In a mower's deck lift, an actuator's M10 push rod drives a folded steel yoke through a small cross pivot. The yoke is 46 mm wide over two 3 mm legs, with 18.3 mm holes in line. From the outer leg's outside face, the rod's axis is 26 mm in, square to the pivot. Springs with 20 mm washers press on the pivot from both sides, and the rod must be free to slide through it. As the deck moves, the rod tilts in the yoke by up to 6 degrees. The push reaches 1.8 kN. The lift works in dust and damp; 600 pivots are made a year.

I make it as a headed pin with a cross hole: turned from free-cutting steel, drilled and zinc plated. An 18 mm body turns in the yoke's holes with 0.3 mm of play. It is 48 mm long, so it passes both legs. A 22 mm head, 3 mm thick, stops it at the outer leg, and once the rod is through, the pivot can't come out.

The cross hole is 10.5 mm, so the rod slides, and lies 26.6 mm from the head, which leaves 0.6 mm of side play. The hole is the weak section. 1.8 kN between the legs bends it with 19 N m, and the two remaining segments see about 160 MPa. Cold-drawn bar of this steel yields at about 375.

The part in build123d (millimetres):

```python
"""The pivot, drawn from under its head, 0.6 mm outside the yoke's outer leg; Z runs inward, X along the rod."""

from build123d import *

CUT = Mode.SUBTRACT
HALF = 404  # from the machine's middle to the outside of its frame
RAIL = 40
CAGE = 30
RAIL_IN = HALF - RAIL
PLATE_T = 8
PLATE_IN = RAIL_IN - PLATE_T
TIE_Y = 344
TIE_W = 46
ACTUATOR_Y = PLATE_IN - CAGE / 2
PIN_HEAD_D = 22
PIN_HEAD_T = 3
PIN_PLAY = 0.6
TRUNNION_D, TRUNNION_L, TRUNNION_HOLE = 18, 48, 10.5


def holes(d, points, plane=Plane.XY, depth=2000):
    """Holes square to the plane, reaching depth to both sides of it."""
    with Locations(*(plane.location * Pos(p) for p in points)):
        Cylinder(d / 2, 2 * depth, mode=CUT)


def broken(points):
    """An outline of (r, z) corners; a third number is the chamfer at that corner."""
    out = []
    for k, p in enumerate(points):
        here = Vector(p[:2])
        ways = [(Vector(q[:2]) - here).normalized() for q in (points[k - 1], points[(k + 1) % len(points)])]
        out += [tuple(here + way * p[2])[:2] for way in ways] if len(p) > 2 else [p]
    return out


def turned(points, mode=Mode.ADD):
    with BuildSketch(Plane.XZ) as sketch:
        Polygon(*broken(points), align=None)
    revolve(sketch.sketch, Axis.Z, mode=mode)


TRUNNION = [(0, -PIN_HEAD_T), (PIN_HEAD_D / 2, -PIN_HEAD_T, 0.8), (PIN_HEAD_D / 2, 0), (TRUNNION_D / 2, 0), (TRUNNION_D / 2, TRUNNION_L, 1), (0, TRUNNION_L)]

with BuildPart() as part:
    turned(TRUNNION)
    holes(TRUNNION_HOLE, [(0, TIE_Y + TIE_W / 2 + PIN_PLAY - ACTUATOR_Y)], Plane.YZ)

result = part.part
```
